Background: this panel closes the upper front of a pipette's handle. It also stops two controls and parks one of them. Heights are above the tip's point, distances from the plunger's axis.

Requirements:
- Fill an opening 14 mm wide up to 227 mm, flaring to 16.6 mm at 238.3 mm, from 196 mm to the handle's arched top. The outer face is a cone of 13.54 mm radius at 196 mm, growing 0.01 mm per mm. The handle's wall there is 1.55 mm thick.
- Be held by that wall in front and by a round barrel behind, 15.7 mm across at 220 mm. Endways it is held by a bezel below, whose top edge is at 195.9 mm, and by a cap that lies on the arched top.
- Stop a lock knob, 8 mm wide, whose top rises from 192 to 196 mm.
- Park that lock near the top of its travel against a 4 N spring. Its two sprung arms carry teeth with crests 5.45 mm off centre, at 209 mm when down.
- Stop a lever 7.8 mm wide after 17.5°. It is pivoted at 231 mm, 9.7 mm behind the axis, and its underside lies 3.5 mm above the pivot.
- Steam at 121 °C; 60,000 a year.

Both controls hit this panel and the lock's arms click on it, so it needs a plastic that keeps its strength through repeated steaming. I choose PPSU, injection moulded.

The skin is 1.6 mm thick. Two rails behind it reach 7.9 mm off centre and hook 0.9 mm behind the handle's edges. A rib 4 mm wide ends 0.1 mm from the barrel at 220 mm, so the panel can't be pushed in further than that.

The lower edge at 196 mm is the knob's stop. The lever gets a slot 8.2 mm wide, whose foot at 227.2 mm stops it at 17.5°. Two beads on the rails stand 4.8 mm off centre and overlap the arms' teeth by 0.65 mm. Their lower ramps are 25°, easy to push past, and their upper ramps 55°, which hold the lock up.

The model, in CadQuery:

```python
"""Front panel."""

from math import cos, radians, sin, tan
import cadquery as cq

DRAFT = 0.6
PLAY = 0.1
FOOT_Z = 142
SEAT_Z = 240.3
TOP_Z = 242
FRONT_R, FRONT_LEAN, PANEL_WALL = 13, 0.01, 1.6
HOOK_Y, HOOK_Z, HOOK_R, HOOK_RISE, BROW_DROP = 17, 223.5, 18, 2, 2  # the top climbs from the brow to the hook
STRIP_W, STRIP_TOP_W, STRIP_FLARE_Z, SEAM_Z = 14, 16.6, 227, 196
RAIL_IN, RAIL_OUT, RAIL_Y, RAIL_TOP_Z = 5.6, 7.9, -7.2, 221
FLANGE_Z = 181
BARREL_TOP_Z = 222.5
TUBE_R = 8.25
LOCK_TRAVEL = 4
SLIDER_Y = -8.3
ARM_X, ARM_T, DETENT_Z, DETENT_H, DETENT_RAMPS = 4.1, 1.3, 209, 0.65, (25, 55)  # easy to park, firm when parked
PIVOT_Y = 9.7
PIVOT_Z = 231
SWING = 17.5
NECK_W, NECK_Z, BROW_Z = 7.8, 234.5, SEAT_Z - BROW_DROP


def front_r(z):
    return FRONT_R + FRONT_LEAN * (z - FOOT_Z)


def detents(crest, z, y0, y1):
    """Two ramped teeth that point inward on the panel."""
    easy, firm = ((DETENT_H + 0.2) / tan(radians(ramp)) + PLAY / 2 for ramp in DETENT_RAMPS)
    root = crest + DETENT_H + 0.2
    return (
        cq.Workplane("XZ", origin=(0, y0, 0))
        .polyline([(crest, z + PLAY / 2), (crest, z - PLAY / 2), (root, z - easy), (root, z + firm)])
        .close()
        .extrude(y0 - y1)
        .mirror("YZ", union=True)
    )


def arched(y, z):
    """Arches the handle's top: it drops toward the brow, and what reaches behind HOOK_Y bends down into the finger hook."""
    r, bend = z - HOOK_Z, max(0, y - HOOK_Y) / HOOK_R
    rise = HOOK_RISE - (HOOK_RISE + BROW_DROP) * (max(0, HOOK_Y - y) / (HOOK_Y + front_r(TOP_Z))) ** 2
    return min(y, HOOK_Y) + r * sin(bend), HOOK_Z + r * cos(bend) + rise


def front_cone(depth=0):
    """The cone on which the front strip lies, or one `depth` under it."""
    return (
        cq.Workplane("XZ")
        .polyline([(0, FOOT_Z), (FRONT_R - depth, FOOT_Z), (front_r(TOP_Z + 1) - depth, TOP_Z + 1), (0, TOP_Z + 1)])
        .close()
        .revolve(360, (0, 0, 0), (0, 1, 0))
    )


def strip(play=0):
    """The opening down the handle's front, from the seam up."""
    low, high = STRIP_W / 2 - play, STRIP_TOP_W / 2 - play
    return (
        cq.Workplane("XZ", origin=(0, RAIL_Y, 0))
        .moveTo(0, SEAM_Z)
        .lineTo(low, SEAM_Z)
        .lineTo(low, STRIP_FLARE_Z)
        .tangentArcPoint((high, BROW_Z), relative=False)
        .lineTo(high, TOP_Z + 1)
        .lineTo(0, TOP_Z + 1)
        .mirrorY()
        .extrude(25)
    )


def over_hook(z):
    """All that lies above a level which bends down with the hook."""
    arch = [arched(y, z) for y in range(-19, 42, 6)]
    return (
        cq.Workplane("YZ")
        .spline(arch)
        .lineTo(50, arch[-1][1])
        .lineTo(50, 260)
        .lineTo(arch[0][0], 260)
        .close()
        .extrude(30, both=True)
    )


def panel():
    """The front strip, with the rails that slide in behind the handle's edges."""
    under = front_cone(PANEL_WALL)
    rails = (
        cq.Workplane("XY", origin=(0, 0, SEAM_Z))
        .polyline([(RAIL_OUT, RAIL_Y), (RAIL_IN, RAIL_Y), (RAIL_IN - PLAY, -13), (RAIL_OUT + PLAY, -13)])
        .close()
        .extrude(RAIL_TOP_Z - SEAM_Z)
        .mirror("YZ", union=True)
        .intersect(under)
    )
    return strip(PLAY / 2).intersect(front_cone().cut(under)).union(rails)


swing = radians(SWING)
stop_z = PIVOT_Z + (NECK_Z - PIVOT_Z) / cos(swing) - (PIVOT_Y + front_r(STRIP_FLARE_Z)) * tan(swing)
rib_z, park_z = BARREL_TOP_Z - 2.5, DETENT_Z + LOCK_TRAVEL - PLAY - DETENT_H / tan(radians(DETENT_RAMPS[1]))
rib_foot = TUBE_R - (rib_z - FLANGE_Z) * tan(radians(DRAFT)) + PLAY

# the lever stops at this slot's foot
slot = (
    cq.Workplane("XY")
    .box(NECK_W + 0.4, 20, TOP_Z - stop_z, centered=(True, False, False))
    .translate((0, -20, stop_z))
)

# a rib that ends just short of the barrel
rib = (
    cq.Workplane("XZ", origin=(0, -rib_foot, rib_z))
    .rect(4, 1.15)
    .extrude(front_r(rib_z) - 1 - rib_foot, taper=-DRAFT)
)

front = (
    panel()
    .cut(over_hook(SEAT_Z))
    .cut(slot)
    .union(rib)
    .union(detents(ARM_X + (ARM_T + PLAY) / 2, park_z, SLIDER_Y - PLAY, SLIDER_Y - 3))  # they park the lock
)

result = front
```
